A robot joint needs its body: a barrel round the drive, with a side branch to the next link. The datum is where the two axes cross; z runs along the barrel toward the rear cover.

- Reducer: flange 180 by 12, body 148, seated at z = −61 from the output end, with twelve M8 screws on a 164 circle. The motor behind it is up to 146 in diameter and reaches z = 112.
- Output seal 172 × 182 × 5, between −92 and −87. The next link turns from −93.
- Rear face at z = 114: a 210 mm cover with four M4 on a 192 circle, and a heat plate with four M4 on 170, all at 45°.
- Branch: spigot shoulder 132 from the barrel axis, 178 across; 160 for 20 mm, then 158 for 4.5. Its 23 M8 threads and one 8 mm pin, evenly spaced with the pin toward +z, lie 12 in, under a rubber band.
- Load: 1,200 N m about the barrel; √(T² + 4M²) of 2,500 N m at the branch.
- IP54, 800 a year.

A hollow T with closed walls suits a casting. At 800 a year I choose A356 in sand over one core, with 2 mm of stock on the machined bores. Milling from solid would waste most of the block.

The barrel is 210 mm outside, with 5 mm walls in its rear part. Inside, a ledge 18 mm thick narrows the 181 bore to 148, so the motor passes and the reducer's flange seats. Twelve M8 at 13 kN hold 12 × 13,000 × 0.15 × 0.082 = 1,920 N m there, against 1,200.

The branch is a socket with 23 countersunk M8 clamping the spigot by friction: 3,590 N m against 2,500. One slot takes the pin, which only sets the angle. A 1.5 mm rebate hides the row under its band.

At the rear, four bosses 16 mm deep each carry a cover screw and a heat plate screw, so the wall between them stays thin. The crease between barrel and branch is blended at 3 mm.

The model, in CadQuery:

```python
"""Large housing. A joint's casting; without a drive it is the hollow elbow, whose neck is a second socket."""

import math
import cadquery as cq

KEY_PLAY = 0.03  # of a locating pin in its slot
LEAD_IN = 0.5  # chamfer of bores and spigots
PITCH = {4: 0.7}
TAP_DRILL = {4: 3.3}
CLEAR = {8: 9}
SINK = 2.24  # head of ISO 10642, in diameters
SINK_UNDER = 0.3  # a countersunk head lies this far under a round face
O_RING_NOSE, O_RING_STEP, O_RING_LEAD_IN = 4.5, 1, 0.7  # on a spigot's nose, which is stepped down so that the ring clears the screw holes
DRAW = 0.1  # the countersinks lie this much deeper than the taps, so that the screws draw the spigot's shoulder on the socket's face

# Shoulder socket, on the branch
SOCKET_D, SOCKET_BORE, SOCKET_ROW, SOCKET_M, SOCKET_COUNT, BAND, PIN = 178, 160, 12, 8, 24, 1.5, 8
SOCKET_PILOT = SOCKET_ROW + SOCKET_M
SOCKET_NOSE = SOCKET_BORE - 2 * O_RING_STEP
SOCKET_LONG = SOCKET_PILOT + O_RING_NOSE
BAND_WIDE = 2 * SOCKET_ROW - 0.5
SEAT_R = SOCKET_D / 2 - BAND
HEAD_R = SEAT_R - SINK_UNDER
SLOT_DEEP = SOCKET_ROW + (PIN + 1) / 2

# Large shell
D, WALL, RIM, WAIST, MOUTH, NOSE, FACE, BLEND, M = 210, 5, 114, 72, 92, 190, 132, 3, 4
CAST_STOCK = 2  # on machined faces
BOSS_LONG = 16  # bosses of the cap screws, which also carry the heat plate
CAP_SCREWS = 4
CAP_CIRCLE = D - 4 * M - 2
PLATE_CIRCLE = D - 9 * M - 4  # further in on the bosses of the cap screws
CAP_THREAD_DEPTH = 2 * M + 2

# Reducer
GEAR_D, GEAR_CIRCLE, GEAR_BODY, GEAR_OUT, GEAR_SUNK, GEAR_RING, GEAR_SEAL = 180, 164, 148, 23, 8, 18, 5
GEAR_M, GEAR_COUNT = 8, 12
MOUTH_D = GEAR_D + 1
SEAL_SEAT = MOUTH_D + 1
SEAT = GEAR_OUT + GEAR_SUNK - MOUTH  # in the housing
BACK = SEAT + GEAR_RING

branch_face = cq.Plane(origin=(FACE, 0, 0), xDir=(0, 0, 1), normal=(1, 0, 0))
branch_section = cq.Plane(origin=(FACE, 0, 0), xDir=(0, 0, 1), normal=(0, 1, 0))


def turned(points, plane="XZ"):
    """A round piece from its half section (r, z)."""
    return cq.Workplane(plane).polyline(points).close().revolve(360, (0, 0, 0), (0, 1, 0))


def shell_outside():
    """Barrel and branch, blended."""
    barrel = turned([(0, -MOUTH), (NOSE / 2, -MOUTH), (D / 2, -WAIST), (D / 2, RIM), (0, RIM)])
    branch = cq.Workplane(branch_face).circle(SOCKET_D / 2).extrude(-FACE)
    return (
        barrel.rotate((0, 0, 0), (0, 0, 1), 180)
        .union(branch)
        .edges()
        .filter(lambda e: e.geomType() not in ("CIRCLE", "LINE"))
        .fillet(BLEND)
    )


def shell_room():
    """What the core leaves, with the stock for the bores still standing"""
    inner, past = D / 2 - WALL, 2 * CAST_STOCK
    mouth, bore = MOUTH_D / 2 - CAST_STOCK, GEAR_BODY / 2 - CAST_STOCK
    branch = (
        cq.Workplane(branch_face)
        .workplane(offset=past)
        .circle(SOCKET_NOSE / 2 - CAST_STOCK)
        .extrude(-(FACE + past))
    )
    # the barrel's wall runs on behind the branch as far as the seat ring
    behind = (
        cq.Workplane("XY", origin=(0, 0, BACK))
        .circle(min(D / 2, FACE - SOCKET_LONG) - 1)
        .extrude(-MOUTH)
    )
    barrel = turned([
        (0, -MOUTH - past),
        (mouth, -MOUTH - past),
        (mouth, SEAT - CAST_STOCK),
        (bore, SEAT - CAST_STOCK),
        (bore, BACK),
        (inner - 4, BACK),
        (inner, BACK + 4),
        (inner, RIM + past),
        (0, RIM + past),
    ])
    bosses = (
        cq.Workplane("XY", origin=(0, 0, RIM - BOSS_LONG))
        .polarArray(PLATE_CIRCLE / 2 + 10, 45, 360, CAP_SCREWS)
        .slot2D(20 + 2 * M + 2, 2 * M + 2)
        .extrude(BOSS_LONG + past)
    )
    return branch.cut(behind).union(barrel).cut(bosses)


def socket_bore():
    """Bore of the socket, from the face to the floor."""
    step = -SOCKET_PILOT - 0.2
    floor = -SOCKET_LONG - 0.5
    return turned([
        (0, 0),
        (SOCKET_BORE / 2 + LEAD_IN, 0),
        (SOCKET_BORE / 2, -LEAD_IN),
        (SOCKET_BORE / 2, step),
        (SOCKET_NOSE / 2 + O_RING_LEAD_IN, step),
        (SOCKET_NOSE / 2, step - O_RING_LEAD_IN),
        (SOCKET_NOSE / 2, floor),
        (0, floor),
    ], branch_section)


def band_rebate():
    outer = SOCKET_D / 2 + 1
    return turned([(SEAT_R, -BAND_WIDE), (outer, -BAND_WIDE), (outer, 0), (SEAT_R, 0)], branch_section)


def socket_sinks():
    """The countersinks of the socket, for ISO 10642. The first place is left to the pin."""
    clear = CLEAR[SOCKET_M] / 2
    head = SINK * SOCKET_M / 2
    depth = HEAD_R - SOCKET_BORE / 2 + 1
    sink = turned([(0, 1), (head + 1, 1), (clear, clear - head), (clear, -depth), (0, -depth)]).val()
    places = [
        cq.Location((0, 0, 0), (0, 0, 1), 360 * k / SOCKET_COUNT)
        * cq.Location((HEAD_R, 0, -SOCKET_ROW - DRAW), (0, 1, 0), 90)
        for k in range(1, SOCKET_COUNT)
    ]
    return cq.Workplane(branch_face).pushPoints(places).eachpoint(lambda loc: sink.moved(loc), True)


def socket_slot():
    """The slot for the spigot's pin."""
    return (
        cq.Workplane(branch_face)
        .center((SOCKET_BORE + SOCKET_D) / 4, 0)
        .rect((SOCKET_D - SOCKET_BORE) / 2 + 2, PIN + KEY_PLAY)
        .extrude(-SLOT_DEEP)
    )


def gear_bore():
    seal, r = SEAL_SEAT / 2, MOUTH_D / 2
    return turned([
        (0, -MOUTH),
        (seal + LEAD_IN, -MOUTH),
        (seal, -MOUTH + LEAD_IN),
        (seal, GEAR_SEAL - MOUTH),
        (r, GEAR_SEAL - MOUTH),
        (r, SEAT),
        (GEAR_BODY / 2 + LEAD_IN, SEAT),
        (GEAR_BODY / 2, SEAT + LEAD_IN),
        (GEAR_BODY / 2, BACK),
        (0, BACK),
    ])


def gear_screws():
    return (
        cq.Workplane("XY", origin=(0, 0, SEAT))
        .polarArray(GEAR_CIRCLE / 2, 180 / GEAR_COUNT, 360, GEAR_COUNT)
        .circle(GEAR_M / 2)
        .extrude(GEAR_RING + 0.5)
    )


def tap_blind(d, m, depth):
    """Tapped holes in the rim, on a bolt circle."""
    places = cq.Workplane("XY", origin=(0, 0, RIM)).polarArray(d / 2, 45, 360, CAP_SCREWS)
    thread = places.circle(m / 2).extrude(-depth)
    places = cq.Workplane("XY", origin=(0, 0, RIM)).polarArray(d / 2, 45, 360, CAP_SCREWS)
    drilled = places.circle(TAP_DRILL[m] / 2).extrude(-(depth + 3 * PITCH[m]))
    return thread.union(drilled)


housing = (
    shell_outside()
    .cut(shell_room())
    .cut(socket_bore())
    .cut(band_rebate())
    .cut(socket_sinks())
    .cut(socket_slot())
    .cut(gear_bore())
    .cut(gear_screws())
    .cut(tap_blind(PLATE_CIRCLE, M, CAP_THREAD_DEPTH))
    .cut(tap_blind(CAP_CIRCLE, M, CAP_THREAD_DEPTH))
)

result = housing
```
